Users open a dispenser's spring clamp with this finger lever. In mm, clamp shut: x forward from the housing seam, z up from the foot.
- It is fixed for good to the clamp's steel web, 0.8 thick, with its front at x 5.4 from z 13.6 to 27. The web has 2.5 holes at z 16.8 and 24.3, and 2 free behind it.
- The clamp hinges at x −5, z 41 and opens by 50°.
- Finger force at x 23, z 9: usually 7 N, at worst 17 N, square to the line from the hinge.
- With the clamp shut, it travels up a housing slot 8.5 wide.
- Under it sits a flange with its top at z 10.5, out to x 9.
- Opened, it must stay below another lever, whose underside runs from x 9.6, z 40 to x 18, z 59.8.
- Wiped with isopropanol; 20,000 a year.

I mould the lever in PA6-GF30, which is stiff and can be staked to steel without screws. Two 2.4 mm studs pass through the web and are formed into 3.6 mm heads, 0.8 mm high, within the free 2 mm.

At worst the finger pulls with 17 N, which tips the lever about the web's top edge with some 430 N·mm. The lower stud then holds about 39 N, or 9 MPa over its section.

The body is 8 mm wide at the web, to pass the slot, and narrows to about 6 mm at the tip. It leaves the web above the flange, then reaches forward and down to x 26.4, where a finger gets behind it. The long arm keeps the opening force low.

Its top ends at z 29.6. Swung open, that corner clears the other lever by only 0.1 mm, so it may not grow. Two pockets from behind leave side walls of about 1.7 mm near the web. The arm beyond them stays solid, 3 to 5 mm thick, so it may show sink marks.

CAD program (CadQuery, mm):

```python
"""Clamp lever."""

import cadquery as cq

WIDTH = 33
HALF = WIDTH / 2
SLOT_W = 8.5
CLAMP_T = 0.8
CLAMP_X = 5.4
CLAMP_Z = 13.6
CLAMP_LEVER_SIDE = [(CLAMP_X, CLAMP_Z), (16, 13.4), (24.1, 3.5), (26.4, 5.4), (13.2, 29.4), (CLAMP_X, 29.6)]
STUDS_Z, STUD_D = (16.8, 24.3), 2.4


def across(x):
    """A workplane square to x; its axes are y and z."""
    return cq.Workplane("YZ", origin=(x, 0, 0))


staked = True

top = CLAMP_LEVER_SIDE[-1][1]
bend, shoulder = [cq.selectors.NearestToPointSelector((x, 0, z)) for x, z in CLAMP_LEVER_SIDE[1::3]]
plan = (
    cq.Workplane("XY")
    .polyline([(CLAMP_X, 0.25 - SLOT_W / 2), (27, -3), (27, 3), (CLAMP_X, SLOT_W / 2 - 0.25)])
    .close()
    .extrude(top)
)
lever = (
    cq.Workplane("XZ")
    .polyline(CLAMP_LEVER_SIDE)
    .close()
    .extrude(HALF, both=True)
    .edges(bend + shoulder)
    .fillet(2)
    .intersect(plan)
)

# the outline of both flanks, and the two corners across the tip
lever = (
    lever.edges()
    .filter(lambda e: e.Center().x > CLAMP_X + 1 and (abs(e.Center().y) > 1 or e.Center().x > 20))
    .fillet(0.5)
)

# cored from behind
lever = lever.cut(across(CLAMP_X).center(0, sum(STUDS_Z) / 2).rect(4.6, 4.4).extrude(9, taper=2))
lever = lever.cut(across(CLAMP_X).center(0, top - 2.6).rect(4.6, 2).extrude(5.5, taper=2))

# studs
studs = [(0, z) for z in STUDS_Z]
stud_length = CLAMP_T + (0 if staked else 1.8)
lever = lever.union(across(CLAMP_X).pushPoints(studs).circle(STUD_D / 2).extrude(-stud_length))
if staked:
    lever = lever.union(across(CLAMP_X - CLAMP_T).pushPoints(studs).circle(0.75 * STUD_D).extrude(-0.8))

result = lever
```
